Two units sit on the nose arm of a drone: one hangs under the tube, the other stands on it. Design one holder that serves both, turned over for the second.

The datum is the axis of the tube, which is 30 mm in diameter, thin-walled and must not be drilled. Each unit has a flat face square to the tube, with two tapped M4 holes 18 mm apart, 45 mm from the axis. One unit has feet on both sides of the holder with 32 mm between them, which reach from 16 to 38 mm from the axis, and a cover that begins 58 mm from the axis.

The heavier unit is 0.3 kg, with its centre about 20 mm from its face. A hard landing at 7 g makes that 20 N. Side loads try to turn the holder with 0.2 N m. Its place along the tube is set at assembly. 200 a year.

Since the tube can't be drilled, the holder grips it by friction: a slit ring of 30 mm bore and 42 mm outside, 7 mm thick. Two ears beside a 3 mm slit take one M3 screw, clear in one ear and tapped in the other. At 500 N of screw force the grip is 0.15 x 2 x 500 x 15 mm, over 2 N m against the 0.2 needed.

A tab opposite the ears carries the unit. It is 30 mm wide, to pass between the feet, and ends 52 mm from the axis, short of the cover. Two 4.5 mm holes match the M4 pattern. The landing load bends it with 20 N x 20 mm, about 2 MPa.

All features lie in one outline, so the ring is milled from 6061 plate; only the ear's screw hole comes from the side.

CAD program (build123d, mm):

```python
"""Arm ring."""

from build123d import *

TUBE_D = 30
CLEAR = {2.2: 2.5, 2.5: 2.9, 3: 3.4, 4: 4.5, 5: 5.5, 6: 6.6}  # clearance holes
RING_EARS, RING_EAR_H = (4, 3, 5), 9  # the ear that the screw passes, the slit, the tapped ear
RING_D = 42
RING_T = 7
RING_TAB = (30, 52)
RING_SCREWS = [(-9, -45), (9, -45)]
CUT = Mode.SUBTRACT


def rod(start, end, d, mode=Mode.ADD):
    """A round feature from point to point."""
    way = Vector(end) - Vector(start)
    add(Solid.make_cylinder(d / 2, way.length, Plane(start, z_dir=way)), mode=mode)


def holes(points, d):
    """Round holes in the sketch in hand."""
    with Locations(*points):
        Circle(d / 2, mode=CUT)


def ring_screw_r(d):
    return d / 2 + RING_EAR_H / 2 - 0.5


def slit_ring(bore, d, thick, foot, tilt=0):
    """A clamp ring along x, with its ears on top (leaning to +y by tilt) and a foot below."""
    near, slit, far = RING_EARS
    with BuildPart() as ring:
        with BuildSketch(Plane.YZ):
            Circle(d / 2)
            add(foot)
            with Locations(Rot(0, 0, -tilt)):
                with Locations((-near - slit / 2, 0)):
                    Rectangle(near + slit + far, d / 2 + RING_EAR_H - 1, align=(Align.MIN, Align.MIN))
                Rectangle(slit, d, align=(Align.CENTER, Align.MIN), mode=CUT)
            Circle(bore / 2, mode=CUT)
        extrude(amount=thick)
        with Locations(Rot(-tilt, 0, 0)):
            rod((thick / 2, -near - slit / 2, ring_screw_r(d)), (thick / 2, 0, ring_screw_r(d)), CLEAR[3], CUT)
            rod((thick / 2, 0, ring_screw_r(d)), (thick / 2, far + slit / 2, ring_screw_r(d)), 3, CUT)
    return ring.part


with BuildSketch() as tab:
    RectangleRounded(*RING_TAB, 4, align=(Align.CENTER, Align.MAX))
    holes(RING_SCREWS, CLEAR[4])

result = slit_ring(TUBE_D, RING_D, RING_T, tab.sketch)
```
